A robot's wrist turns a drive through a right angle and hands it to a toothed belt. This is the driven gear with its shaft. Distances are along its axis, from the point where both gears' axes cross.

1. It meshes 1 to 1 with a straight bevel gear of 24 teeth, module 2.5, 20°, face width 8 mm.
2. Two 6003 bearings (17 x 35 x 10) carry it, at 40 to 50 and 66 to 76 mm. They must be held on the shaft.
3. A lip seal for a 17 mm shaft runs at 79 to 86 mm.
4. A belt pulley, bore 15 mm and 24.5 mm long, starts at 87 mm. It takes a 5 x 5 x 22 key and must be held endways.
5. A cover closes the space at 116 mm.
6. Peak torque 10 N m at up to 3,550 rpm; the teeth dip in oil.
7. 1,000 a year.

Gear and shaft are one piece, so no joint can put the teeth out of true with the bearings. The shaft steps down from the head: 17 mm for bearings and seal, then 15 mm for the pulley. Everything slides on from one end, and the shaft stops at 114 mm, 2 mm short of the cover. The step at 87 mm is 1 mm high, and a sharp edge there would cut the seal's lip on its way in. So the edge is chamfered by 0.2 mm, which leaves 0.8 mm as the pulley's shoulder, and the seal is put on over a tapered sleeve, 15 mm inside and 17 mm outside, which is then drawn off.

A 20.5 mm collar behind the head locates the first bearing. Circlip grooves at 76 and 111.5 mm hold the bearings and the pulley.

At the middle of the face the tooth force is 10 / 0.027 = 370 N, which bends the root with about 55 MPa. The key bears with 39 MPa. Wear matters more than strength: the pitch line runs at 11 m/s. Hence 16MnCr5, turned, milled and case hardened, with ground bearing seats and seal track.

The teeth are milled before hardening and lapped or ground after it, with 0.07 mm taken off for play.

They are straight, like the mate's, which suits a pitch line of up to about 5 m/s; at 11 m/s straight teeth meet with shocks, run loud and wear. No cure lies within the brief: it fixes the straight mate, the 60 mm pitch circle and the 3,550 rpm, and a spiral gear doesn't mesh with a straight one. The lead engineer must choose before either gear is made.

The better choice is to change the mate too, and cut both as a spiral pair: 24 teeth each, 35° spiral, opposite hands. At 10 N m the thrust is then at most 300 N away from the crossing point, onto the collar, and 67 N toward it, onto the circlip at 76 mm. The other is to keep the straight teeth and hold them to 5 m/s, which is 1,600 rpm, or 45% of the speed asked for.

The part in build123d (millimetres):

```python
"""Large bevel gear."""

import math
from functools import cache
from typing import NamedTuple
from build123d import *

FIT = 0.04
LEAD = 0.5


def journal_for(bearing_bore):
    """The shaft under a bearing's inner ring, k5 to m5."""
    return bearing_bore + round(0.004 + 0.0004 * bearing_bore, 3)


def polar(r, angle):
    return r * math.cos(math.radians(angle)), r * math.sin(math.radians(angle))


def grid(length, width, x=0, y=0):
    return tuple((x + i * length / 2, y + j * width / 2) for i, j in ((1, 1), (-1, 1), (-1, -1), (1, -1)))


class Slot(NamedTuple):
    """A round-ended pocket along its plane's X axis; 'length' lies between the ends' centres."""
    plane: Plane
    length: float
    d: float
    depth: float


def trace(points):
    """Lines and arcs round an outline. A third number rounds that corner, or chamfers it if negative."""
    path = []
    for before, (x, y, *size), after in zip([points[-1], *points], points, [*points[1:], points[0]]):
        at = Vector(x, y)
        a, b = (Vector(*before[:2]) - at).normalized(), (Vector(*after[:2]) - at).normalized()
        half = math.radians(a.get_angle(b)) / 2
        if not size or not size[0]:
            path.append((at, None))
        elif size[0] < 0:
            path += [(at - a * size[0], None), (at - b * size[0], None)]
        else:
            leg, sag = size[0] / math.tan(half), size[0] / math.sin(half) - size[0]
            path += [(at + a * leg, None), (at + b * leg, at + (a + b).normalized() * sag)]
    return [(p, q, via) for (p, _), (q, via) in zip([path[-1], *path], path) if (q - p).length > 1e-6]


def anticlockwise(points):
    return list(points if sum(a[0] * b[1] - a[1] * b[0] for a, b in zip(points, [*points[1:], points[0]])) > 0 else points[::-1])


def outline(points):
    return Face(Wire([Edge.make_three_point_arc(p, via, q) if via else Edge.make_line(p, q) for p, q, via in trace(anticlockwise(points))]))


def oblong(length, width, r, x=0, y=0):
    return [(*spot, r) for spot in grid(length, width, x, y)]


def spun(section, plane=Plane.XY):
    """A half section of (radius, height), revolved about the plane's axis."""
    return Solid.revolve(Plane.XZ * outline(section), 360, Axis.Z).moved(plane.location)


def turn(section, plane=Plane.XY, mode=Mode.ADD):
    add(spun(section, plane), mode=mode)


def prism(points, plane, height, draft=0):
    """An outline, extruded from its plane; draft leans its sides in."""
    face = outline(points)
    solid = Solid.extrude_taper(face, (0, 0, height), draft) if draft else Solid.extrude(face, (0, 0, height))
    return solid.moved(plane.location)


def pocket(*slots):
    add([prism(oblong(s.length + s.d, s.d, s.d / 2), s.plane.offset(-s.depth), s.depth + 0.01) for s in slots], mode=Mode.SUBTRACT)


def involute(m, teeth, backlash, root=1.25, tip=1):
    """One flank as (radius, half the tooth's angle), from root to tip."""
    pitch_r, pressure = m * teeth / 2, math.radians(20)
    base_r, inv = pitch_r * math.cos(pressure), lambda a: math.tan(a) - a
    low, high = max(base_r, pitch_r - root * m), pitch_r + tip * m
    half = (math.pi * m / 2 - backlash) / (2 * pitch_r) + inv(pressure)
    radii = [low + (high - low) * f for f in (0, 0.4, 1)]
    flank = [(r, math.degrees(half - inv(math.acos(base_r / r)))) for r in radii]
    return ([(pitch_r - root * m, flank[0][1])] if low > pitch_r - root * m + 0.01 else []) + flank


PULLEY_WIDTH = 18
BEVEL_M, BEVEL_FACE, BEVEL_BACKLASH, SMALL_BEVEL, LARGE_BEVEL = 2.5, 8, 0.07, 16, 24
BEVEL_HUB = {SMALL_BEVEL: (16, 28), LARGE_BEVEL: (28, 40)}  # a head's front and back, from the apex
SHAFT_D, JOURNAL_D, SHAFT_END = 15, 17, 2.5
KEY = 5
KEY_DEEP = 3
KEY_LENGTH = 22
CIRCLIPS = {15: (14.3, 1, 1.1), 17: (16.2, 1, 1.1), 40: (37.5, 1.75, 1.85)}  # DIN 471: groove, thickness, groove width
CARTRIDGE_NECK = 42
CARTRIDGE_FLANGE = 5
PULLEY_HUB = 6.5
CARTRIDGE = CARTRIDGE_NECK + CARTRIDGE_FLANGE
CARTRIDGE_BEARINGS = 36


def stepped(bore, *steps, nose=LEAD):
    """Half section of a shaft from (diameter, from, to), chamfered at both ends. A fourth number, negative, chamfers the edge at 'to'."""
    rim = [point for d, low, high, *edge in steps for point in ((d / 2, low), (d / 2, high, *edge))]
    return [(bore / 2, steps[0][1]), (*rim[0], -LEAD), *rim[1:-1], (*rim[-1], -nose), (bore / 2, steps[-1][2])]


SLIP_D = SHAFT_D - FIT
BEVEL_SEAT_D = journal_for(JOURNAL_D)
TRACK_D = JOURNAL_D - FIT
TRACK_EDGE = 0.2  # chamfer where the seal's lip comes onto its track; the rest of the step is the pulley's shoulder
COLLAR_D = 20.5
PULLEY_END = PULLEY_HUB + PULLEY_WIDTH


def clip_groove(d, at):
    """The step of a circlip's groove beyond a hub or ring that ends at 'at'."""
    groove, _, width = CIRCLIPS[d]
    return groove, at, at + width


def pulley_end(at):
    """The steps of the shaft's end that carries the belt pulley."""
    groove = clip_groove(SHAFT_D, at + PULLEY_END)
    return (SLIP_D, at, groove[1]), groove, (SLIP_D, groove[2], groove[1] + SHAFT_END)


def keyseat(z):
    return Slot(Plane((SHAFT_D / 2, 0, z), (0, 0, 1), (1, 0, 0)), KEY_LENGTH - KEY, KEY, KEY_DEEP)


def cone_point(teeth, rise, scale=1):
    """(radius, height) on a mitre gear's back cone, 'rise' above the pitch circle, scaled toward the apex."""
    r = BEVEL_M * teeth / 2
    return scale * (r + rise / math.sqrt(2)), scale * (r - rise / math.sqrt(2))


def toe(teeth):
    return 1 - BEVEL_FACE / math.hypot(*cone_point(teeth, 0))


def bevel_rim(teeth, floor):
    """From the dish in front, over the teeth, to the back face."""
    tip = cone_point(teeth, BEVEL_M, toe(teeth))
    return [(tip[0] + tip[1] - floor, floor), tip, cone_point(teeth, BEVEL_M), cone_point(teeth, -2 * BEVEL_M)]


def bevel_head(teeth):
    floor, back = BEVEL_HUB[teeth]
    rim = bevel_rim(teeth, floor)
    return [(0, floor), *rim, (COLLAR_D / 2, rim[-1][1]), (COLLAR_D / 2, back)]


def shank(*steps):
    """A shaft's outside from a shoulder to its chamfered end."""
    return [(steps[0][0] / 2, steps[0][1]), *stepped(0, *steps)[2:-1]]


def bevel_steps(teeth):
    """Bearing seat, circlip groove, seal track and pulley end. The cartridge is the flanged sleeve that houses the bearings and the seal."""
    back = BEVEL_HUB[teeth][1]
    groove = clip_groove(JOURNAL_D, back + CARTRIDGE_BEARINGS)
    return (BEVEL_SEAT_D, back, groove[1]), groove, (TRACK_D, groove[2], back + CARTRIDGE, -TRACK_EDGE), *pulley_end(back + CARTRIDGE)


def bevel_section(teeth):
    steps = bevel_steps(teeth)
    return [*bevel_head(teeth), *shank(*steps), (0, steps[-1][2])]


def bevel_keyseat(teeth):
    return keyseat(BEVEL_HUB[teeth][1] + CARTRIDGE + PULLEY_END / 2)


BEVEL_ROOT, BEVEL_PHASE = 1.2 * BEVEL_M, 0.25  # a quarter pitch off the keyway, so that two like gears mesh key to key


def bevel_flank(teeth):
    """A tooth gap's flank at the heel, as (across the gap, rise above the pitch cone): the involute of the back cone's spur gear."""
    virtual = teeth * math.sqrt(2)
    r = BEVEL_M * virtual / 2
    flank = [polar(radius, 180 / virtual - half) for radius, half in involute(BEVEL_M, virtual, BEVEL_BACKLASH, 0.62, 1.15)[-3:]]
    return [(y, x - r) for x, y in flank]


def bevel_teeth(teeth):
    def at(side, rise, scale):
        r, z = cone_point(teeth, rise, scale)
        return Vector(r, side * scale, z)
    flank, wires = bevel_flank(teeth), []
    for scale in (toe(teeth) - 0.12, 1.1):
        a, b = ([at(way * side, rise, scale) for side, rise in flank] for way in (1, -1))
        wires.append(Wire([Edge.make_three_point_arc(*a), Edge.make_line(a[2], b[2]), Edge.make_three_point_arc(*b[::-1]), Edge.make_three_point_arc(b[0], at(0, -BEVEL_ROOT, scale), a[0])]))
    gap = Solid.make_loft(wires, True)
    add([gap.moved(Rot(0, 0, (k + BEVEL_PHASE) * 360 / teeth)) for k in range(teeth)], mode=Mode.SUBTRACT)


def mitre_gear(teeth):
    with BuildPart() as gear:
        turn(bevel_section(teeth))
        bevel_teeth(teeth)
        pocket(bevel_keyseat(teeth))
    return gear.part


@cache
def make_large_bevel_gear():
    return mitre_gear(LARGE_BEVEL)


result = make_large_bevel_gear()
```
